Two leaf chains LH0844 lift a truck's forks, and each runs over one of these pulleys, whose two falls must hang 80 mm apart; 400 pulleys are needed a year. The chain is 12 mm high and 19.6 mm wide over its pins, and ISO 4347 asks for a tread of at least 63.5 mm, flanges of 85.2 mm and a groove of 20.6 mm. The pulley turns slowly on a fixed 35 mm journal, in a pressed-in plain bush of 35 x 39 x 30 mm, within 31 mm between a shoulder and a circlip, and carries 15 kN.

The falls set the tread: 80 less the chain's 12 gives 68 mm, which is also over the standard's minimum. Flanges of 86 and a groove of 22 meet the other two limits and leave the pins 2.4 mm of play.

The pulley is 30 wide, as long as its bush, so it has 1 mm of end play on the journal. That leaves flanges 4 mm thick, which only guide the chain. The bush bears 15,000 / (35 x 30) = 14 MPa, at a crawl.

I turn it from C45 bar, because chain plates would wear a softer tread. Groove and 39 mm bore are cut in one holding, so the tread runs true and the chain doesn't pulse. Between bore and tread there are 14.5 mm of steel, and there is no reason to lighten it. The bore is masked when the pulley is zinc plated.

The model, in CadQuery:

```python
"""Chain pulley."""

import cadquery as cq

JOURNAL_D = 35
TREAD_D, FLANGE_D, GROOVE_W, PULLEY_W = 68, 86, 22, 30  # ISO 4347 asks for 63.5, 85.2 and 20.6 at least

groove = (
    cq.Workplane("XY")
    .workplane(offset=-GROOVE_W / 2)
    .circle((FLANGE_D + 2) / 2)
    .circle(TREAD_D / 2)
    .extrude(GROOVE_W)
)

pulley = (
    cq.Workplane("XY")
    .workplane(offset=-PULLEY_W / 2)
    .circle(FLANGE_D / 2)
    .circle((JOURNAL_D + 4) / 2)
    .extrude(PULLEY_W)
    .edges("%CIRCLE")
    .chamfer(0.6)
    .cut(groove)
)

result = pulley
```
